- The hand's grip on a short ratchet, hinged to the head. Datum: hinge axis; x toward the butt, y along the hinge.
- Head's tang: 11 mm wide, R6.5 about the hinge; the head's shoulder stands at x −8. A wave washer springs 0.36 mm out of the tang's +y side and must be pressed down as the parts slide together.
- Pivot screw: 8.5 mm head, 3 mm high, seated at y 7.9; 6.5 mm shank to y −7.0; M6 x 0.75 thread from y −7.9 to −11.6. Its ends may stand out of the handle by 0.2 mm at most.
- A 5 mm ball, centred at x 8.5, moves back 0.5 mm. Its spring, 4.8 mm across and 11.5 mm long, begins 2 mm behind that centre.
- Worst load: 1,400 N along y at x 55.
- Ends at x 68.5 or less, and is as light as the load allows.
- Sweat, oil, damp; 50,000 a year.

A sideways pull of 1,400 N calls for a hardened steel bar, and a forging puts the metal where the wide fork needs it. The handle is drop forged in 42CrMo4, turned, milled, hardened and chromed.

The fork is 23.5 mm across its round sides and 13 mm across its flats. Its ear corners are rounded at R6 and sweep 6.7 mm from the hinge, so they pass the shoulder at 8 mm. The slot is 11.2 mm wide. Its mouth opens at 30° over 1.5 mm to press the washer down.

The far ear is counterbored to y 7.9, which leaves 2.3 mm under the screw's head. The near ear has a plain seat 2.4 mm long, then the thread. A 5.1 mm bore to x 22 holds ball and spring.

Behind the fork the grip narrows to save mass. At its 11.4 mm waist, 25 mm from the load, bending is about 240 MPa. Length is 68.5 mm behind the hinge.

CAD program (CadQuery, mm):

```python
"""Handle."""

from math import radians, tan
import cadquery as cq

PIVOT_BORE_D = 6.6
LEAD_ANGLE = 30
FORK_R, FORK_T, EAR_X, EAR_R = 11.75, 13, 6.5, 6
SLOT_W, SLOT_X, SLOT_R = 11.2, 7.3, 0.5
SLOT_LEAD_IN = 1.5  # presses the wave washer down as the fork goes on
BUTT_X, BUTT_R = 68.5, 6.25
GRIP = [(12.2, FORK_R, 8), (21.5, 6.3, 15), (31.3, 5.6, 7), (35.2, 7.4, 7), (42, 7.1, 20), (52.5, 4.1, 14),
        (59, BUTT_R, 2), (BUTT_X, BUTT_R, 0.8)]  # corners of the turned profile: x, radius, rounding
RINGS_X, RING_R, RING_DEPTH = (61.3, 66.2), 0.5, 0.4
MOUTH_D = 6.6  # countersink of the threaded ear
SINK_D, SINK_Y, SHANK_SEAT_L = 8.7, 7.9, 2.4  # counterbore in the far ear; seat of the plain shank in the near ear
DETENT_BORE_D = 5.1
DETENT_FLOOR_X = 22
THREAD_D = 6


def flare(length):
    return length * tan(radians(LEAD_ANGLE))


def grip_outline():
    points = [(-EAR_X, 0), (BUTT_X, 0), *[corner[:2] for corner in GRIP[::-1]], (-EAR_X, FORK_R)]
    profile = cq.Face.makeFromWires(cq.Wire.makePolygon([cq.Vector(*p) for p in points], close=True))
    for x, r, rounding in GRIP:
        corner = min(profile.Vertices(), key=lambda v: (v.Center() - cq.Vector(x, r)).Length)
        profile = profile.fillet2D(rounding, [corner])
    return profile.outerWire()


handle = cq.Workplane("XY").add(grip_outline()).toPending().revolve(360, (0, 0, 0), (1, 0, 0))
rings = (
    cq.Workplane("XY")
    .pushPoints([(x, BUTT_R - RING_DEPTH + RING_R) for x in RINGS_X])
    .circle(RING_R)
    .revolve(360, (0, 0, 0), (1, 0, 0))
)
handle = handle.cut(rings)

# the fork's flats and round ears; the flats run out at the first waist
fork = (
    cq.Workplane("XZ")
    .center(BUTT_X / 2 - EAR_X, 0)
    .rect(BUTT_X, FORK_T)
    .extrude(FORK_R + 1, both=True)
    .edges("|Y")
    .fillet(EAR_R)
)
side = (
    cq.Workplane("XZ")
    .center(GRIP[1][0] + 5 - 40 / 2, 0)
    .rect(40, 30)
    .extrude(FORK_R + 1, both=True)
    .cut(fork)
)
handle = handle.cut(side)

slot = (
    cq.Workplane("XY")
    .center(SLOT_X - 20 / 2, 0)
    .rect(20, SLOT_W)
    .extrude(FORK_T, both=True)
    .edges("|Z")
    .fillet(SLOT_R)
)
throat, mouth = SLOT_W / 2, SLOT_W / 2 + flare(SLOT_LEAD_IN)
lead_in = (
    cq.Workplane("XY")
    .polyline([(-EAR_X, -mouth), (SLOT_LEAD_IN - EAR_X, -throat), (SLOT_LEAD_IN - EAR_X, throat), (-EAR_X, mouth)])
    .close()
    .extrude(FORK_T, both=True)
)
handle = handle.cut(slot).cut(lead_in)

handle = (
    handle.copyWorkplane(cq.Workplane("ZX", origin=(0, FORK_R, 0)))
    .cboreHole(PIVOT_BORE_D, SINK_D, FORK_R - SINK_Y, FORK_R + SLOT_W / 2 + SHANK_SEAT_L)
    # M6 x 0.75 in the near ear
    .copyWorkplane(cq.Workplane("XZ", origin=(0, -FORK_R, 0)))
    .cskHole(THREAD_D, MOUTH_D, 90, FORK_R)
)

detent_bore = (
    cq.Workplane("YZ", origin=(SLOT_X, 0, 0))
    .circle(DETENT_BORE_D / 2)
    .extrude(DETENT_FLOOR_X - SLOT_X)
)
result = handle.cut(detent_bore)
```
